- Job: holds a sliding outboard leg at the depth the user sets, and is worked by hand with one key.
- It sits on top of a rotating sleeve of 34.985 mm diameter, of which 20 mm stand free above a lid that doesn't turn. The collar takes the upper 19 mm and so clears the lid by 1 mm. Datum: the lower end of those 19 mm.
- The leg, 28.3 mm, comes out of the sleeve's top.
- A loose key lies in a window of the sleeve, 2 to 16 mm up, and must not fall out.
- The collar must not turn or lift: an M6 screw with a 4 mm dog enters a hole in the sleeve, 9 mm up, a quarter turn from the key.
- Holding force along the leg: 300 N.
- When the leg is dropped, a 40 mm rubber buffer lands on the collar's top.
- Salt water. Yearly need: 60.

One ring does three jobs: it grips the leg, shuts in the key and takes the buffer. It is turned from 6061, slit and drilled, then anodised.

The lower 19 mm are bored to 35.2 mm and slide over the sleeve, covering the key's window. The upper 12 mm are bored to 28.42 mm for the leg. A 1.6 mm slit runs the full height on one side. The leg has 0.12 mm of play and the sleeve 0.21 mm, so the screw closes the collar on the leg first.

With friction of 0.15, 300 N needs 300 / (2 x 0.15) = 1,000 N on each side of the leg. An M5 screw gives that easily. It crosses the slit at 25 mm, the middle of the gripping part, and its head lies in a milled seat.

The outside is 57 mm. That leaves 11 mm of wall for the dog screw's thread, and a top face wider than the buffer. The outer edges have 1 mm chamfers for the hand.

CAD program (build123d, mm):

```python
"""Depth collar."""

import math
from build123d import *

COLLAR_H, COLLAR_SOCKET, COLLAR_R, COLLAR_SEAT, COLLAR_BORE, SLIT = 31, 19, 28.575, 35.2, 28.42, 1.6
GUIDE_H = 9
PINCH, PINCH_SEAT, PINCH_BORE = Vector(0, -21.5, 25), 9, 9.525


def line_through(rows, close=False):
    """A wire of straights through rows (u, v, corner radius)."""
    points, edges, count = [Vector(r[0], r[1]) for r in rows], [], len(rows)
    corners = []
    for k, (p, row) in enumerate(zip(points, rows)):
        radius = row[2] if len(row) > 2 and (close or 0 < k < count - 1) else 0
        if not radius:
            corners.append((p, None, p))
            continue
        a, b = (points[k - 1] - p).normalized(), (points[(k + 1) % count] - p).normalized()
        half = math.radians(a.get_angle(b)) / 2
        corners.append((p + a * radius / math.tan(half), p + (a + b).normalized() * radius * (1 / math.sin(half) - 1), p + b * radius / math.tan(half)))
    for k, (start, middle, end) in enumerate(corners):
        if middle is not None:
            edges.append(Edge.make_three_point_arc(start, middle, end))
        if (close or k < count - 1) and (corners[(k + 1) % count][0] - end).length > 1e-6:
            edges.append(Edge.make_line(end, corners[(k + 1) % count][0]))
    return Wire(edges)


def outline(rows, grow=0):
    """The face inside rows (u, v, corner radius), grown all round by grow."""
    area = sum(a[0] * b[1] - b[0] * a[1] for a, b in zip(rows, rows[1:] + rows[:1]))
    rows = rows if area > 0 else rows[::-1]
    moved = []
    for before, row, after in zip(rows[-1:] + rows[:-1], rows, rows[1:] + rows[:1]):
        a, b = (Vector(row[:2]) - Vector(before[:2])).normalized(), (Vector(after[:2]) - Vector(row[:2])).normalized()
        p = Vector(row[:2]) + Vector(a.Y + b.Y, -a.X - b.X) * (grow / (1 + a.dot(b)))
        radius = row[2] if len(row) > 2 else 0
        moved.append((p.X, p.Y, radius and radius + math.copysign(1, a.cross(b).Z) * grow))
    return Face(line_through(moved, close=True))


def rounded(x0, x1, y0, y1, radius):
    return [(x0, y0, radius), (x1, y0, radius), (x1, y1, radius), (x0, y1, radius)]


def slab(rows, low, high, mode=Mode.ADD):
    extrude(Plane.XY.offset(low) * outline(rows), high - low, dir=(0, 0, 1), mode=mode)


def turned(rows, mode=Mode.ADD):
    """Revolves rows (radius, z, corner radius) about z."""
    revolve(Plane.XZ * outline(rows), Axis.Z, mode=mode)


def boss(at, along, d, length, mode=Mode.ADD):
    add(Solid.make_cylinder(d / 2, length, Plane(at, z_dir=along)), mode=mode)


def hole(at, along, d, depth):
    boss(at, along, d, depth, Mode.SUBTRACT)


X = Vector(1, 0, 0)
COLLAR_OUTSIDE = [(COLLAR_R - 1, 0), (COLLAR_R, 1), (COLLAR_R, COLLAR_H - 1), (COLLAR_R - 1, COLLAR_H)]
COLLAR_INSIDE = [(COLLAR_BORE / 2, COLLAR_H), (COLLAR_BORE / 2, COLLAR_SOCKET + 0.5), (COLLAR_BORE / 2 + 0.5, COLLAR_SOCKET), (COLLAR_SEAT / 2, COLLAR_SOCKET), (COLLAR_SEAT / 2, 0.5), (COLLAR_SEAT / 2 + 0.5, 0)]

with BuildPart() as part:
    turned(COLLAR_OUTSIDE + COLLAR_INSIDE)
    slab(rounded(-SLIT / 2, SLIT / 2, -COLLAR_R - 1, 0, 0), 0, COLLAR_H, Mode.SUBTRACT)
    with BuildSketch(Plane.YZ.offset(PINCH_SEAT)):
        SlotCenterPoint((PINCH.Y - 10, PINCH.Z), (PINCH.Y, PINCH.Z), PINCH_BORE)
    extrude(amount=COLLAR_R, mode=Mode.SUBTRACT)
    hole(PINCH, X, 5.5, COLLAR_R)
    hole(PINCH, -X, 5, COLLAR_R)
    hole((0, 0, GUIDE_H), X, 6, COLLAR_R + 1)

result = part.part
```
